A wire's tension is read from the tilt of a small sprung arm; 140 arms are needed a year. Datum: the pivot's axis, Y forward, Z up, X from the left face of the fork that holds the arm; mm.

1. Fork: 5.8 wide, with a 2 mm pin. A bar behind the pivot, Y−1.8 to −3, top at Z−2, holds the arm level.
2. Idler: 5.4 diameter, 2.2 wide, centred at X5.7, Y16.3, Z0, on an axle with a 2.02 mm peg.
3. Wire: 0.5 thick. It rises behind the idler and leaves forward and down, with up to 16 N. When slack, it mustn't leave the groove.
4. Spring: 4.5 diameter, centred at X2.9, Y8.4, from Z−5 to Z2.8.
5. Magnet: 3 diameter, 2 thick, facing down at X2.9, Y3.7.
6. Lower stop: a flat at Z−4.3, ahead of Y11.
7. Room: Z up to 4.0, but only 3.2 behind Y4; X up to 7.5.

Dry indoor use.

Pivot, idler and magnet have to keep their distances under load, so the arm is one piece of milled 6061 aluminium. Outline, hood and both cross holes come from one side, and the spring and magnet pockets from below. Tumbling then rounds the edges that the wire may touch.

The body is 5.6 mm wide, which leaves 0.1 mm each side in the fork. The pivot bore is 2.03 mm, to turn freely, and the axle's hole is 2.00 mm, to grip its peg. The nose narrows to 4.3 mm to make room for the idler beside it.

A hood curves 0.15 mm over the idler's rim. That is less than the wire's 0.5 mm, so slack wire stays in the groove.

The spring's pocket reaches Z2.8, while the tail's back is only at Z2.5. The back therefore rises to Z3.6 over the spring, leaving a 0.8 mm roof. The pocket is 0.4 mm longer toward the nose, because the arm tilts over the spring.

The model, in build123d:

```python
"""Tension arm. The origin isn't the brief's datum: here the pivot's axis is at Y-8, Z11, and the fork's left face at X-1.2."""

import math
from build123d import *

LEAD_IN = 0.3
CHEEK_TOP = 13.5
ARM_X0, ARM_X1, ARM_Z, ARM_R, ARM_TAIL_Y = -1.1, 4.5, 11.0, 2.0, -11.0
ARM_X, NOSE_X = (ARM_X0 + ARM_X1) / 2, 3.2  # the nose is narrowed for the idler
PIVOT_Y = -8.0
PIN_D = 2.0
PIVOT_BORE = 2.03
IDLER_Y = 8.3
IDLER_D = 5.4
HOOD_X, HOOD_Y, HOOD_TOP, HOOD_GAP, HOOD_LEAN = 5.7, 3.8, 14.6, 0.15, 15.0  # the hood shuts a slack wire into the idler's groove
HUMP_Y, HUMP_RUN, HUMP_R = -2.0, 2.0, 3.2  # the arm's back rises over the spring, and runs on into the hood
SPRING_Y, SPRING_SEAT_Z, SPRING_SEAT_D, SPRING_ROOM = 0.4, 6.0, 4.6, 0.4  # its pocket is that much longer toward the nose, since the arm tilts
SPRING_FITTED = 7.8
MAGNET_Y = -4.3
MAGNET_T = 2.0
MAGNET_SEAT_D = 3.1
MAGNET_SUNK = 0.2


def block(x0, x1, y0, y1, z0, z1):
    return Solid.make_box(x1 - x0, y1 - y0, z1 - z0, Plane((x0, y0, z0)))


def rod(at, d, z0, z1):
    """A cylinder along the Z of a location."""
    return Solid.make_cylinder(d / 2, z1 - z0, Plane(at).offset(z0))


SIDEWAYS = Rot(0, 90, 0)  # Z along the arm's pins


def lead_in(at, d):
    """The chamfer at the mouth of a bore that goes down the Z of a location."""
    return Solid.make_cone(d / 2 - 0.5, d / 2 + LEAD_IN, LEAD_IN + 0.5, Plane(at).offset(-LEAD_IN - 0.5))


def arm_outline():
    """The arm from its side, as corners with their radii: from the tail over the back and round the nose."""
    under, nose = ARM_Z - ARM_R, IDLER_Y + ARM_R
    return [(ARM_TAIL_Y, under, 0), (ARM_TAIL_Y, CHEEK_TOP, 0), (HUMP_Y - HUMP_RUN, CHEEK_TOP, HUMP_R), (HUMP_Y, HOOD_TOP, 0), (nose, HOOD_TOP, ARM_R), (nose, under, ARM_R)]


def idler_room():
    """The hood's inside, likewise: up a leg that leans clear of the wire, close over the idler's rim, and out past the nose."""
    r, lean = IDLER_D / 2 + HOOD_GAP, math.radians(HOOD_LEAN)
    corner, drop = IDLER_Y - r * math.tan(math.pi / 4 - lean / 2), r + ARM_R + 1
    return [(corner - drop * math.tan(lean), ARM_Z + r - drop, 0), (corner, ARM_Z + r, r), (IDLER_Y + ARM_R + 1, ARM_Z + r, 0)]


def rounded(corners):
    with BuildSketch() as sketch:
        Polygon(*((u, v) for u, v, _ in corners[::-1]), align=None)
        for u, v, radius in corners:
            if radius:
                fillet(sketch.vertices().sort_by_distance((u, v))[0], radius)
    return sketch.sketch


under, beyond = ARM_Z - ARM_R, IDLER_Y + ARM_R + 1
side, room = rounded(arm_outline()), rounded([*idler_room(), (beyond, under - 1, 0)])
with BuildPart() as part:
    extrude(Plane.YZ.offset(ARM_X0) * side, HOOD_X - ARM_X0, dir=(1, 0, 0))
    add(block(ARM_X1, HOOD_X, ARM_TAIL_Y, HOOD_Y, under, HOOD_TOP), mode=Mode.SUBTRACT)
    extrude(Plane.YZ.offset(NOSE_X) * room, HOOD_X - NOSE_X, dir=(1, 0, 0), mode=Mode.SUBTRACT)
    add(block(NOSE_X, HOOD_X, IDLER_Y, beyond, under, HOOD_TOP), mode=Mode.SUBTRACT)
    for x, y, d in ((ARM_X1, PIVOT_Y, PIVOT_BORE), (NOSE_X, IDLER_Y, PIN_D)):
        mouth = Pos(x, y, ARM_Z) * SIDEWAYS
        add([rod(mouth, d, ARM_X0 - x, 0), lead_in(mouth, d)], mode=Mode.SUBTRACT)
    add(rod(Pos(ARM_X, MAGNET_Y, under), MAGNET_SEAT_D, 0, MAGNET_SUNK + MAGNET_T), mode=Mode.SUBTRACT)
    with BuildSketch(Plane.XY.offset(under)):
        with Locations((ARM_X, SPRING_Y + SPRING_ROOM / 2)):
            SlotCenterToCenter(SPRING_ROOM, SPRING_SEAT_D, rotation=90)
    extrude(amount=SPRING_SEAT_Z + SPRING_FITTED - under, mode=Mode.SUBTRACT)
    chamfer(part.faces().sort_by(Axis.Z)[0].inner_wires().edges(), LEAD_IN)

result = part.part
```
